A gearmotor turns a worm through this short shaft. Distances run from the worm's middle, positive toward the motor.

- Worm: 26 long, pitch diameter 22, pressure angle 20°, bore 10, with a keyway for a 3 x 3 x 14 key.
- Front bearing 8 x 16 x 5, from -21.5 to -16.5; it floats in its housing, which ends at -22.5.
- Rear bearing 12 x 32 x 10, from 23 to 33, inner ring 18.4 across. It locates the shaft both ways.
- The motor's shaft ends in a tang 3.9 thick and 8 wide, reaching from 43.3 back to 38.8.
- Torque 1.25 N m, peak 1.8 N m, in both directions. Thrust up to 600 N, both ways.
- 400 rpm, in grease, -20 to 50 °C.
- The worm must be replaceable.
- Quantity: 120 a year.

Thrust reverses with every change of direction, so worm and rear bearing each need a stop on both sides. A 16 mm collar between them gives one stop to each, and it stays within the bearing's 18.4 inner ring. Circlips in grooves at -13 and 33 give the others.

The shaft is turned from tempered 42CrMo4. Diameters step from 8 to 10 and 16, then down to 12, so the worm slides on from the front and the large bearing from the rear. Journals are k6 for a press fit. The worm's seat is slightly under 10, so it comes off again.

The keyseat is 1.8 deep. Taking only the 8.2 mm left there, the peak torque gives 16 x 1,800 / (π x 8.2³) = 17 MPa. The tooth forces bend it far more. The bearings' middles lie 19 before and 28 behind the worm's middle. The thrust, 11 off the axis, and the radial force of 600 x tan 20° = 218 N load the rear bearing with (600 x 11 + 218 x 19) / 47 = 229 N, which is 6,400 N mm at the worm's middle. The torque's 1,800 / 11 = 164 N adds 1,860 N mm square to that, 6,660 in all, and 32 x 6,660 / (π x 8.2³) = 123 MPa. Tempered 42CrMo4 bears about 500 MPa of reversed bending; a fifth off for the turned surface, and 2.2 times less for the keyseat's corners, leave 180 MPa, so the shaft holds. A slot 4 wide and 4.5 deep takes the tang, with 0.3 free at its floor, so the motor never pushes on the shaft.

The model, in CadQuery:

```python
"""Worm shaft."""

import cadquery as cq

CIRCLIP = {8: (7.6, 0.8), 10: (9.6, 1), 12: (11.5, 1), 15: (14.3, 1)}  # DIN 471: groove diameter, ring thickness
KEYS = {10: (3, 14, 1.8, 1.4), 12: (4, 14, 2.5, 1.8), 15: (5, 14, 3, 2.3)}  # DIN 6885: width, length, depth in the shaft, depth in the hub
B6001, B6201, B688 = (12, 28, 8, 17.1), (12, 32, 10, 18.4), (8, 16, 5, 10.6)  # bore, outside, width, inner ring
LEAD_IN = 0.5
K6 = 0.006  # what a journal has over its bearing's bore: the middle of ISO 286 k6

LAY_Y = 35
JOURNAL_D = B6001[0]
WORM_L, WORM_BORE, WORM_COLLAR = 26, 10, 16
WORM_Y = (13.5, 18.5, 58, 78)  # the worm's shaft: tip, front shoulder, rear shoulder, slotted end
TANG_W, TANG_L = 4, 4.5


def groove(d, z, way=1):
    """A circlip's groove, from z outward."""
    root, thick = CIRCLIP[d]
    return cq.Workplane("XY", origin=(0, 0, z)).circle((d + 1) / 2).circle(root / 2).extrude(way * (thick + 0.1))


def keyseat(d, z):
    width, length, depth, _ = KEYS[d]
    return cq.Workplane("XZ", origin=(0, d / 2 - depth, z)).slot2D(length, width, 90).extrude(-(d / 2 + depth))


def worm_shaft_profile():
    """From the front tip: journal, k6; the worm's seat, f7; collar; journal, k6."""
    (tip, front, rear, end), seat = (y - LAY_Y for y in WORM_Y), (WORM_BORE - 0.02) / 2
    small, large = (B688[0] + K6) / 2, (B6201[0] + K6) / 2
    return [(small - LEAD_IN, tip), (small, tip + LEAD_IN), (small, front), (seat - 0.3, front), (seat, front + 0.3), (seat, WORM_L / 2), (WORM_COLLAR / 2, WORM_L / 2),
            (WORM_COLLAR / 2, rear), (large, rear), (large, end - LEAD_IN), (large - LEAD_IN, end)]


def worm_shaft_grooves():
    return [(WORM_BORE, -WORM_L / 2, -1), (B6201[0], WORM_Y[2] - LAY_Y + B6201[2], 1)]


profile = worm_shaft_profile()
tip, end = profile[0][1], profile[-1][1]
shaft = cq.Workplane("XZ").polyline([(0, tip), *profile, (0, end)]).close().revolve(360, (0, 0), (0, 1))
for place in worm_shaft_grooves():
    shaft = shaft.cut(groove(*place))
shaft = shaft.cut(keyseat(WORM_BORE, 0))
shaft = shaft.cut(cq.Workplane("XY", origin=(0, 0, end - TANG_L)).rect(TANG_W, 2 * JOURNAL_D).extrude(TANG_L))

result = shaft
```
